This is the rigid centre of a small robot's wheel, and each robot has two, so 2,000 a year. Measure from the wheel's middle plane. The motor's disc, 23.6 mm across and 2.5 mm thick, has its outer face 6.45 mm inboard and two 2.4 mm holes at 8 mm either side of the axis. A screw with a 4.2 mm head in the disc's centre must be reached from outside once the wheel is on. A hollow rubber tyre with a 26.8 mm bore is stretched over it; it is open toward the wheel, and sits on two beads, each 2.4 mm wide and 17.6 mm over both. The wheel carries about 4 N, and the motor stalls at 0.3 N m.

The motor's disc has to lie inside the wheel, so the hub is dished on both sides of a 1.6 mm middle web. The inner dish is at least 24.2 mm across and clears the disc.

Two bosses rise from the web to the disc's face, with 1.75 mm pilots for 2.2 mm thread-forming screws. At stall each screw sees 0.3 / 0.016 = 19 N, which is little for ABS. A 4.85 mm hole in the web lets the centre screw and its driver through.

The tyre's seat is 27.4 mm, so the 26.8 mm beads are stretched by about 2 percent. Flanges of 30.4 mm keep them from walking off sideways, and the seat between them is 17.6 mm wide.

It is injection moulded. The mould's halves form the two dishes, and a split ring forms the seat, which neither half could release. The web meets the rim with 0.8 mm radii.

CAD program (CadQuery, mm):

```python
"""Hub. Dished on both sides of a middle web; two bosses on the inner side (-z) take the horn's screws."""

import cadquery as cq

PITCH = 8.0
HOLE_D = 4.85
MOTOR_H = 26.5
CASE_GAP = 0.15  # each motor case's bottom stands this far from the robot's middle plane, from which WHEEL_X and HORN_X are measured too
HORN_FACE = 7.9  # the outer face of the horn, the motor's disc, above the motor case's top
RIM_D, RIM_W, SEAT_D, FLANGE_T = 30.4, 20.0, 27.4, 1.2
HUB_WALL, HUB_BOSS_D = 1.6, 6.0
WHEEL_X = 41.0
HORN_X = CASE_GAP + MOTOR_H + HORN_FACE
SMALL_PILOT_D = 1.75
HUB_BOSS_Z = HORN_X - WHEEL_X

half, seat, inside = RIM_W / 2, SEAT_D / 2, SEAT_D / 2 - HUB_WALL + 0.3
side = [(HOLE_D / 2, HUB_WALL / 2), (inside - 0.3, HUB_WALL / 2), (inside, half - 1), (inside + 1, half), (RIM_D / 2, half),
        (RIM_D / 2, half - FLANGE_T + 0.2), (seat, half - FLANGE_T)]
hub = (
    cq.Workplane("XZ")
    .polyline(side + [(r, -z) for r, z in reversed(side)])
    .close()
    .revolve(360, (0, 0), (0, 1))
    .edges(cq.selectors.RadiusNthSelector(1))
    .fillet(HUB_WALL / 2)  # where the web meets the rim
)
bosses = (
    cq.Workplane("XY", origin=(0, 0, HUB_BOSS_Z))
    .pushPoints([(-PITCH, 0), (PITCH, 0)])
    .circle(HUB_BOSS_D / 2 - 0.3)
    .extrude(-HUB_BOSS_Z, taper=-1)
)
pilots = (
    cq.Workplane("XY", origin=(0, 0, HUB_BOSS_Z))
    .pushPoints([(-PITCH, 0), (PITCH, 0)])
    .circle(SMALL_PILOT_D / 2)
    .extrude(-HUB_BOSS_Z - 0.3)
)

result = hub.union(bosses).cut(pilots)
```
